- Pump piston of a 10 t hand jack. Datum: the lower end of the pump barrel; heights upward, in mm.
- Barrel: 12 bore, 47.5 long. A washer under it reaches inside the bore, and the plunger must not strike it.
- Drive: an 8 mm cross pin, moving from 57.9 to 75.4, held in two cheeks 12.6 apart.
- A lever swings about that pin; nothing may reach further than 8.1 from the pin's axis above it.
- Sealed by a bought O-ring, 8.5 bore and 2 cord, and a nylon backup ring, 1.2 thick.
- Down stroke: 6.7 kN at 59 MPa. Up stroke: suction and seal friction, under 100 N.
- About 125 strokes for a full lift; the upper end is exposed to rain and grit.
- 50,000 a year.

Pressure, sliding and weather all meet on this rod, so it is C45, turned, drilled, hardened to 30 HRC, ground and chromed. At 11.95 mm it has 0.05 mm of play in the barrel.

The pin hole is 57.3 mm above the tip, which stops the tip 0.6 mm above the washer. At the top of the stroke more than 26 mm is still guided, over two diameters.

The groove starts 4 mm from the tip, is 8.7 mm in diameter and 4 mm wide, and squeezes the O-ring by 0.35 mm. The backup ring goes on its upper side, away from the oil.

The 8.2 mm pin hole leaves only 1.9 mm of steel on each side. That is enough, because the pin pushes down on solid metal and the side walls pull only on the suction stroke. The head ends 6.5 mm above the pin with a 2 mm chamfer, so its corners stay 7.6 mm from the pin, inside the lever's swing.

The model, in CadQuery:

```python
"""Plunger. z = 0 is its tip, which is 0.6 above the barrel's lower end at the bottom of the stroke.

LUG_Z, PUMP_FLOOR_Z, BARREL_Z and PIN_LOW are heights above the jack's underside; the barrel's lower end is at BARREL_Z.
"""

from math import asin, cos, radians, sin
import cadquery as cq

LUG_Y = 23.5
LUG_Z = 27.5
PUMP_FLOOR_Z = 27
RUN = 0.05
PLUNGER_D, PLUNGER_HEAD = 12, 6.5
PLUNGER_GROOVE_D = 8.7
PLUNGER_GROOVE_Z = 4
PLUNGER_GROOVE_W = 4
PLUNGER_CLEAR = 0.6  # over the washer at the end of the stroke
BARREL_WASHER = (10.2, 16, 1.5)
PIN_HOLE = 8.2
ARM = 22
LINK_L = 62
TILT_LOW = -8  # at its lowest the lever leaves room for the fingers
BARREL_Z = PUMP_FLOOR_Z + BARREL_WASHER[2]


def linkage(tilt):
    """For a tilt of the socket: the height of the plunger pin."""
    lean = asin((LUG_Y - ARM * cos(radians(tilt))) / LINK_L)
    return LUG_Z + LINK_L * cos(lean) + ARM * sin(radians(tilt))


PIN_LOW = linkage(TILT_LOW)
PLUNGER_PIN = PIN_LOW - BARREL_Z - PLUNGER_CLEAR


def turned(*outline):
    """A solid of revolution about z through the points (diameter, z)."""
    return (
        cq.Workplane("XZ")
        .polyline([(d / 2, z) for d, z in outline])
        .close()
        .revolve(360, (0, 0), (0, 1))
    )


d, top, low, high = PLUNGER_D - RUN, PLUNGER_PIN + PLUNGER_HEAD, PLUNGER_GROOVE_Z, PLUNGER_GROOVE_Z + PLUNGER_GROOVE_W
plunger = turned((0, 0), (d - 1, 0), (d, 1.4), (d, low), (PLUNGER_GROOVE_D, low), (PLUNGER_GROOVE_D, high), (d, high),
                 (d, top - 2), (d - 4, top), (0, top))
pin_hole = (
    cq.Workplane("YZ", origin=(0, 0, PLUNGER_PIN))
    .circle(PIN_HOLE / 2)
    .extrude(PLUNGER_D, both=True)
)

result = plunger.cut(pin_hole)
```
